The units of a microscope stack are exchanged by hand, and this is the lower half of the coupling. Its top face is the seat. The unit above has a spigot that reaches 9 mm below the seat: a 52 mm neck, 4.6 mm long, then a 45 degree cone out to 58 mm. A 3 mm pin stands out of the spigot at the rear, 4.5 mm below the seat, to 35 mm from the axis; it must fix the angle, as two light beams have to line up.

The spigot drops in beside its place, slides 3.4 mm sideways under two fixed points, and is locked from the opposite side by hand. Below is a cast housing, 3.5 mm thick at the top, with four 3.4 mm holes on a 35.5 mm radius at 35, 145, 215 and 325 degrees. A push on the eyepieces loads the coupling with 9 N m. 6,000 a year.

The ring is turned from 6061 aluminium, 77 mm outside, 65 mm inside and 12 mm high, then drilled and black anodised against stray light. The bore gives the 58 mm cone 3.5 mm all round, just enough for the 3.4 mm slide.

Three M4 threads run radially through the 6 mm wall, 4 mm below the seat. Those at 130 and 230 degrees take pre-set screws for the cone to hook under; the one at 0 degrees takes the thumbscrew, which presses on the cone and draws the unit down. Under 9 N m the unit tips about the ring's front edge, 56 mm from the hooks, so each fixed screw holds about 80 N.

At the rear a notch 3.05 mm wide takes the 3 mm pin with 0.05 mm of play. It is 6.5 mm deep, so the pin never touches its floor and the unit always rests on the seat. Four M3 threads from below match the housing.

The model, in CadQuery:

```python
"""Socket ring. Its underside lies at z = 0 and the seat at z = 12; 0 degrees is +x, the front, and the rear is -x."""

from math import cos, radians, sin
import cadquery as cq

PITCH = {3: 0.5, 4: 0.7, 5: 0.8, 6: 1, 8: 1.25, 10: 1.5}  # ISO coarse threads


def polar(r, angle, z=0):
    return r * cos(radians(angle)), r * sin(radians(angle)), z


POINT = 0.3
SOCKET_SCREWS = [polar(35.5, a) for a in (35, 145, 215, 325)]
SOCKET_D, SOCKET_BORE, SOCKET_H, SCREW_DROP, LUGS = 77, 65, 12, 4, (130, 230)
SOCKET = [(SOCKET_D - 0.6, 0), (SOCKET_D, 0.3), (SOCKET_D, SOCKET_H - 0.5), (SOCKET_D - 1, SOCKET_H)]
SOCKET_INSIDE = [(SOCKET_BORE, 0), (SOCKET_BORE, SOCKET_H)]
DOVETAIL_H = 9
INDEX_D = 3
INDEX_Z = -DOVETAIL_H / 2
NOTCH_W, NOTCH_H = INDEX_D + 0.05, INDEX_D / 2 + 0.5 - INDEX_Z


def turned(outside, inside=None):
    inside = inside or [(0, outside[0][1]), (0, outside[-1][1])]
    points = [(d / 2, z) for d, z in outside + inside[::-1]]
    return cq.Workplane("XZ").polyline(points).close().revolve(360, (0, 0, 0), (0, 1, 0))


def drill(d, depth, thread):
    """A threaded hole with its drill point. d is the major diameter and the pilot runs on to depth."""
    pilot = d - PITCH[d]
    return turned([(d, -0.5), (d, thread), (pilot, thread), (pilot, depth), (0.02, depth + POINT * pilot)])


ring = turned(SOCKET, SOCKET_INSIDE)
ring = ring.cut(
    cq.Workplane("XY", origin=(-SOCKET_D / 2, 0, SOCKET_H - NOTCH_H))
    .box(SOCKET_D / 2, NOTCH_W, NOTCH_H, centered=(True, True, False))
)

screw_hole = drill(3, 8, 6)
for at in SOCKET_SCREWS:
    ring = ring.cut(screw_hole.translate(at))

# Radial screw holes, right through the wall
side_hole = cq.Workplane("YZ", origin=(0, 0, SOCKET_H - SCREW_DROP)).circle(4 / 2).extrude(SOCKET_D / 2 + 0.5)
for a in (0, *LUGS):
    ring = ring.cut(side_hole.rotate((0, 0, 0), (0, 0, 1), a))

result = ring
```
